An ER16 collet to ISO 15488 has to be pressed into a spindle's taper by this nut and pulled out again by its groove when the nut is undone. The spindle end is M22 x 1.5, threaded for 18 mm with a 16 mm taper mouth; the collet's front cone is 30 degrees a side, and tools are up to 10 mm. It is worked by a standard six-slot ER16 wrench, with a free radius of 24 mm round the axis, and spins at up to 5,000 rpm in coolant. Plan on 300 a year.

The nut has two jobs on the collet, so it has two working faces. A 30 degree seat, narrowing from 16 to 13 mm, pushes on the front cone. Behind it a lip 1 mm thick, its 16.7 mm bore set 1 mm off centre, sits in the collet's groove on one side and draws it out. The offset lets the collet tilt in and out by hand.

Outside it is 32 mm across and 17.5 mm long, with six flutes 6 mm wide and 2.7 mm deep for the wrench. They leave 2.1 mm of wall over the thread relief. The front is coned to 21 mm.

The thread is 9.5 mm long and ends in a 22.4 mm relief, so the tool runs out before the lip.

The seat rubs under load at every tool change, so the nut is 31CrMoV9, turned, milled and nitrided, with the seat ground last and the whole blackened.

The model, in CadQuery:

```python
"""Collet nut."""

from math import radians, tan
import cadquery as cq

EDGE, LEAD = 0.5, 0.3  # chamfers: the threaded end's outer rim, and the mouths of the thread and the front bore
HUB_FILLET = 0.5
REAR_NOSE_D = 22
COLLET_NUT, COLLET_NUT_FACE_D, COLLET_NUT_CONE = (13, 32, 17.5), 21, 30
FLUTES = 6
FLUTE_W = 6
FLUTE_DEPTH = 2.7
FLUTE_AT = 2
LIP_BORE, LIP_D, LIP_WIDTH = 16.7, 19, 1
LIP_AT, LIP_OFFSET = 12, 1  # off centre, it draws the collet out by its groove
COLLET_NUT_THREAD_L, COLLET_NUT_RELIEF_D = 9.5, 22.4
SEAT_D, SEAT_AT, SEAT_ANGLE = 16, 14.5, 30  # bears on the collet's front cone

bore, d, length = COLLET_NUT
SEAT_L = (SEAT_D - bore) / 2 / tan(radians(SEAT_ANGLE))
COLLET_NUT_RIM = length - (d - COLLET_NUT_FACE_D) / 2 * tan(radians(COLLET_NUT_CONE))

flute = (
    cq.Workplane("YZ", origin=(d / 2, 0, length))
    .slot2D(2 * (length - FLUTE_AT), FLUTE_W, 90)
    .extrude(-FLUTE_DEPTH)
    .faces("<X").edges().fillet(HUB_FILLET)
)

thread_r, relief_r = REAR_NOSE_D / 2, COLLET_NUT_RELIEF_D / 2
nut = (
    cq.Workplane("XZ")
    .polyline([
        (thread_r + LEAD, 0), (d / 2 - EDGE, 0), (d / 2, EDGE), (d / 2, COLLET_NUT_RIM),
        (COLLET_NUT_FACE_D / 2, length), (bore / 2 + LEAD, length), (bore / 2, length - LEAD),
        (bore / 2, SEAT_AT + SEAT_L), (SEAT_D / 2, SEAT_AT), (LIP_D / 2, SEAT_AT),
        (LIP_D / 2, LIP_AT + LIP_WIDTH), (0, LIP_AT + LIP_WIDTH), (0, LIP_AT),
        (relief_r, LIP_AT), (relief_r, COLLET_NUT_THREAD_L),
        (thread_r, COLLET_NUT_THREAD_L), (thread_r, LEAD),
    ])
    .close()
    .revolve(360, (0, 0, 0), (0, 1, 0))
)
nut = nut.cut(
    cq.Workplane("XY", origin=(LIP_OFFSET, 0, 0)).circle(LIP_BORE / 2).extrude(LIP_AT + LIP_WIDTH)
)
for i in range(FLUTES):
    nut = nut.cut(flute.rotate((0, 0, 0), (0, 0, 1), i * 360 / FLUTES))

result = nut
```
